- Job: watertight wall across a survey boat's hull, between the battery bay and the stern bay. It also carries part of a crossbeam's load.
- Datum: hull centreline at the seam between deck and bottom.
- Hull's inside here: half an ellipse above, 170.7 mm half width and 145.1 mm high; half an ellipse below, 225.5 mm deep. The hull is ASA, and the wall has to seal to it.
- Seam straps: 3.5 mm thick on the hull's inside, reaching 22 mm above and below the seam.
- Steel channel behind the wall: four M6 threads, 94.5 mm up, at 22 and 66 mm on each side. It brings 700 N down.
- Inspection port, fitted from ahead: 112 mm neck, 140 mm flange.
- Drain plug and cable gland, both M12 x 1.5. The drain must be near the keel.
- Either bay may flood to the deck: 3.7 kPa at the keel.
- 24 a year.

The wall is flat and has to seal to an ASA hull, so I cut it from 10 mm ASA sheet and bond it in; one adhesive then suits both. The outline follows the hull less 0.15 mm for the bond, with a notch at each side for the strap.

Flooding is mild: a plain round plate of half the wall's height, free to tilt at its edge on the thin skin, sees 1.25 × 0.0037 × 185² / 10² = 1.6 MPa, which leaves room for the peak at the port's edge. The channel's 700 N spread over four screws, 175 / (6 × 10) = 3 MPa each. Their holes are 7 mm, so that the channel can be set to height. A bay flooded to the deck stands 50 mm above them, so the channel is bonded to the wall all round each hole, and thread lock seals the screws in their threads.

The port's hole is 112.4 mm, centred 10 mm below the seam, where its flange clears the screws. The drain is tapped 22 mm above the keel's inside. The gland's thread is 70 mm to one side and 90 mm down, clear of the flange. The 10 mm thickness gives both threads more than five turns.

The part in CadQuery (millimetres):

```python
"""Aft bulkhead, drawn flat: the origin is on the centreline at the seam, y points up and z aft, and z = 0 is the fore face."""

import cadquery as cq

AFT_X = 330  # the crossbeam
GLUE = 0.15  # bond line


def between(rows, x):
    """The row at x, on curves that pass through the given rows and never overshoot them."""
    rates = [[(v - u) / (b[0] - a[0]) for u, v in zip(a, b)] for a, b in zip(rows, rows[1:])]
    slopes = [rates[0], *([2 * p * q / (p + q) if p * q > 0 else 0 for p, q in zip(a, b)] for a, b in zip(rates, rates[1:])), rates[-1]]
    k = min(max(sum(r[0] <= x for r in rows) - 1, 0), len(rows) - 2)
    step = rows[k + 1][0] - rows[k][0]
    t = (x - rows[k][0]) / step
    return [(1 + 2 * t) * (1 - t) ** 2 * a + t * (1 - t) ** 2 * step * p + t * t * (3 - 2 * t) * b + t * t * (t - 1) * step * q
            for a, b, p, q in zip(rows[k], rows[k + 1], slopes[k], slopes[k + 1])][1:]


HULL_ROWS = [(-1680, 100, 66, 120), (-1385, 137, 106, 172), (-1020, 167, 139, 218), (-675, 180, 150, 240), (-130, 180, 150, 240),
             (330, 172, 148, 225), (890, 138, 130, 165), (1330, 100, 108, 102), (1770, 54, 68, 42)]
SKIN = 3.5
BOARD = 10  # bulkheads, battens and ribs
WELL_W = 320
PAD_Z = 153
BULKHEAD_OFF = 82  # ahead of each beam
BULKHEAD_X = AFT_X - BULKHEAD_OFF - BOARD
BACKING_DROP = 75
WING_H = 40
WING_YS = (-66, -22, 22, 66)
WING_DOWN = BACKING_DROP - WING_H / 2
WING_Z = PAD_Z - SKIN - WING_DOWN
WING_D = 7  # coarse, so that the channel can be set to height
PORT_D, PORT_Z, DRAIN_D, DRAIN_UP = 112, -10, 12, 22  # inspection port and drain in each bulkhead
STRAP_LAP = 22
SENSOR_GLAND, GLAND_D = (70, -90), 12


def inside(x, inset=SKIN):
    return [size - inset for size in between(HULL_ROWS, x)]


STRAP_IN = 2 * SKIN + GLUE  # from the hull's outside to a strap's inner face


def section_plate(x, inset=SKIN):
    """The inside of the hull, less the bond line, for a plate from x to x + BOARD."""
    half, high, deep = (min(pair) - GLUE for pair in zip(inside(x, inset), inside(x + BOARD, inset)))
    return (
        cq.Workplane("XY")
        .moveTo(half, 0)
        .ellipseArc(half, high, 0, 180)
        .ellipseArc(half, deep, 180, 360)
        .close()
        .extrude(BOARD)
    )


def drain_z(x):
    return DRAIN_UP - inside(x)[2]


def cross_wall(x):
    """A plate across the hull, notched for the seam straps."""
    seam = cq.Workplane("XY").box(2 * WELL_W, 2 * (STRAP_LAP + 2 * GLUE), BOARD, centered=(True, True, False))
    return section_plate(x).cut(seam).union(section_plate(x, STRAP_IN))


def bulkhead(x):
    return (
        cross_wall(x)
        .faces(">Z").workplane(origin=(0, 0, BOARD))
        .pushPoints([(0, PORT_Z)]).hole(PORT_D + 0.4)
        .faces(">Z").workplane(origin=(0, 0, BOARD))
        .pushPoints([(0, drain_z(x))]).hole(DRAIN_D)
        .faces(">Z").workplane(origin=(0, 0, BOARD))
        .pushPoints([(y, WING_Z) for y in WING_YS]).hole(WING_D)
    )


result = (
    bulkhead(BULKHEAD_X)
    .faces(">Z").workplane(origin=(0, 0, BOARD))
    .pushPoints([SENSOR_GLAND]).hole(GLAND_D)
)
```
